The upper shell of a toy robot's head closes on a jaw with a 170 mm rim, and a child carries the 3 kg robot by a bar at the back of both. From the head's axis at the seam, a hand slot of 72 by 20 is centred 54 behind; the jaw's ring, 167.2 across, rises 2, and its bosses end at (±18, −18), 20 up, and (±52, 38), 3 up; 2.9 mm tapping screws reach 7 beyond them. Oval ear cups enter from the sides at y = −16, 18.5 up: 44.9 by 15.9 at 90 out, tapering 1 degree. A visor fills a window cut straight down, mirrored about the front, with corners at radius/bearing/rounding 75.5/17/66, 73/50/14, 60.5/63/16, 59/82/30, 62/106/1.5, 50/93/18, 47/72/25, 53.5/50/18, 54.5/17/46. Expect 30 N on the bar, more when swung; 200,000 a year.

A dome 48 high with a 2.2 mm wall gives a stiff shell that one core can form, so it is moulded in ABS. The visor's window and the hand slot open in the mould's own direction. Only the two ear openings need slides.

The slot has its own wall all round. With the back of the dome, and the jaw below, this makes a closed, hollow bar about 20 thick for the child's fingers. The slot widens upward at 1.5 degrees for draft.

The slot's upper mouth is rounded to 1.5 mm all round. Without a radius, its wall would meet the falling dome along the bar in a sharp edge of about 55 degrees, just where the fingers press. They also curl under the bar, so the jaw's designer is asked for the same 1.5 mm round the slot's lower mouth.

Four posts take screws from the jaw's bosses. Two of them stand at (±52, 38), close to the ends of the slot, where the 30 N passes into the jaw.

Inside the rim a step, 168.2 across and 2.2 deep, receives the jaw's ring. The 1 mm of play lets the two shells shrink differently and still close.

The model, in build123d:

```python
"""Crown."""

import functools
import math
from build123d import *

def tan(degrees):
    return math.tan(math.radians(degrees))


def polar(radius, degrees, centre=(0, 0)):
    return centre[0] + radius * math.cos(math.radians(degrees)), centre[1] + radius * math.sin(math.radians(degrees))


def rect(x0, x1, y0, y1, r=0):
    return [(x0, y0, r), (x1, y0, r), (x1, y1, r), (x0, y1, r)]


WALL = 2.2  # all shells
DRAFT = 1
RIB_DRAFT = 0.6
LIP_H = 2
PILOT = 2.3
POST_D = 6
NECK_TOP = 210
HEAD_Z = 262
HEAD_D = 170
CROWN = [(-30, -12, 0), (HEAD_D / 2 + 0.6, -12, 0), (HEAD_D / 2 - 0.7, 12, 27), (45, 48, 100), (-30, 48, 0)]
JAW = [(-30, 12, 0), (HEAD_D / 2 + 0.6, 12, 0), (HEAD_D / 2 - 0.5, -9, 9), (44, -27, 36), (33.5, NECK_TOP - HEAD_Z, 2), (-30, NECK_TOP - HEAD_Z, 0)]
VISOR_EDGES = ((75.5, 17, 66), (73, 50, 14), (60.5, 63, 16), (59, 82, 30), (62, 106, 1.5), (50, 93, 18), (47, 72, 25), (53.5, 50, 18), (54.5, 17, 46))  # radius, bearing from the front, bend
VISOR = [(*polar(r, side * bearing - 90), bend) for side in (1, -1) for r, bearing, bend in VISOR_EDGES[::side]]
EAR_L = 44
EAR_H = 15
EAR_Y = -16
EAR_Z = 18.5
HANDLE = rect(-36, 36, 44, 64, 9)
SLOT_R = 1.5  # blunts the slot's upper mouth for a child's fingers
HEAD_REBATE = HEAD_D - 1.8
HEAD_SCREWS = {20: [(side * 18, -18) for side in (1, -1)], 3: [(side * 52, 38) for side in (1, -1)]}


def outline(corners, inset=0, z=0):
    """A closed wire through corners (x, y, radius), moved inward by inset."""
    points = [Vector(x, y, z) for x, y, _ in corners]
    hand = math.copysign(1, sum(a.cross(b).Z for a, b in zip(points, points[1:] + points[:1])))
    bends = []
    for k, point in enumerate(points):
        come, go = (point - points[k - 1]).normalized(), (points[(k + 1) % len(points)] - point).normalized()
        turn = math.atan2(come.cross(go).Z, come.dot(go))
        left = Vector(0, 0, 1).cross(come + go).normalized()
        point += left * (hand * inset / math.cos(turn / 2))
        r = corners[k][2] and max(corners[k][2] - inset * hand * math.copysign(1, turn), 0.3)
        reach = r * abs(math.tan(turn / 2))
        bends.append((point - come * reach, point + left * math.copysign(r / math.cos(turn / 2) - r, turn), point + go * reach))
    edges = []
    for bend, after in zip(bends, bends[1:] + bends[:1]):
        if (bend[0] - bend[2]).length > 1e-6:
            edges.append(Edge.make_three_point_arc(*bend))
        edges.append(Edge.make_line(bend[2], after[0]))
    return Wire(edges)


def block(corners, z0, z1, inset=0, draft=DRAFT, edge=0):
    """The outline at z0, drawn to z1 and narrowing by the draft; edge rounds the far end."""
    solid = Solid.make_loft([outline(corners, inset, z0), outline(corners, inset + abs(z1 - z0) * tan(draft), z1)], ruled=True)
    return solid.fillet(edge, solid.faces().sort_by(Axis.Z)[-1 if z1 > z0 else 0].edges()) if edge > 0 else solid


def prism(corners, plane, a, b, inset=0):
    """The outline on a plane, drawn from a to b along its normal."""
    return Solid.extrude(plane * Face(outline(corners, inset, a)), plane.z_dir * (b - a))


def peg(d, z0, z1, at=(0, 0), draft=0):
    """Round, d across at z0, narrowing toward z1 by the draft (widening if that is negative)."""
    plane, h = Plane((*at, z0), (1, 0, 0), (0, 0, z1 - z0)), abs(z1 - z0)
    return Solid.make_cone(d / 2, d / 2 - h * tan(draft), h, plane) if draft else Solid.make_cylinder(d / 2, h, plane)


def bar(x0, x1, y0, y1, z0, z1):
    return Solid.make_box(abs(x1 - x0), abs(y1 - y0), abs(z1 - z0), Plane((min(x0, x1), min(y0, y1), min(z0, z1))))


def turned(profile, inset=0):
    """The outline (radius, z, corner radius) turned about z; corners beyond the axis are cut off."""
    face = Plane.XZ * Face(outline(profile, inset))
    if min(r for r, _, _ in profile) < 0:
        face = face.split(Plane.YZ)
    return Solid.revolve(face, 360, Axis.Z)


def oval(length, width, z0, z1, draft=0):
    less = abs(z1 - z0) * tan(draft)
    return Solid.make_loft([Wire.make_ellipse(length / 2 - d, width / 2 - d, Plane.XY.offset(z)) for z, d in ((z0, 0), (z1, less))], ruled=True)


def one(shapes):
    """The single solid that a boolean leaves."""
    return max(Compound(shapes if isinstance(shapes, list) else [shapes]).solids(), key=lambda s: s.volume)


def posts(spots, tip, root, d=POST_D):
    return [peg(d, tip, root, at, -RIB_DRAFT) for at in spots]


def pilots(spots, mouth, floor, d=PILOT):
    return [peg(d, mouth, floor, at, RIB_DRAFT) for at in spots]


def clipped(solids, form):
    return [one(s & form) for s in solids]


@functools.cache
def head_form(up, inset=0):
    """The crown (1) or the jaw (-1), lying on its rim, with the slot of the carrying handle."""
    dome = turned([(r, up * z, bend) for r, z, bend in (CROWN if up > 0 else JAW)], inset)
    return one((dome & bar(-99, 99, -99, 99, 0, 99)) - block(HANDLE, 60, -1, -inset - 1.5, draft=1.5))


EAR_PLANE = Plane((HEAD_D / 2 + 5, EAR_Y, EAR_Z), (0, 1, 0), (1, 0, 0))


def ear_hole(inset=0):
    return EAR_PLANE * oval(EAR_L + 1 - 2 * inset, EAR_H + 1 - 2 * inset, 0, -42, DRAFT)


with BuildPart() as crown:
    add(head_form(1))
    fillet([edge for edge in crown.edges() if (edge @ 0.5).Y > 40 and (edge @ 0.5).Z > 22], SLOT_R)  # where the slot's walls meet the dome
    add(head_form(1, WALL), mode=Mode.SUBTRACT)
    add(clipped([s for foot, spots in HEAD_SCREWS.items() for s in posts(spots, foot, 60)], head_form(1, WALL / 2)))
    add([prism(VISOR, Plane.XY, 10, 60), ear_hole(), ear_hole().mirror(Plane.YZ), peg(HEAD_REBATE, 0, LIP_H + 0.2) - block(HANDLE, -1, 5, -WALL - 1.5),
         *(s for foot, spots in HEAD_SCREWS.items() for s in pilots(spots, foot, foot + 20))], mode=Mode.SUBTRACT)

result = crown.part
```
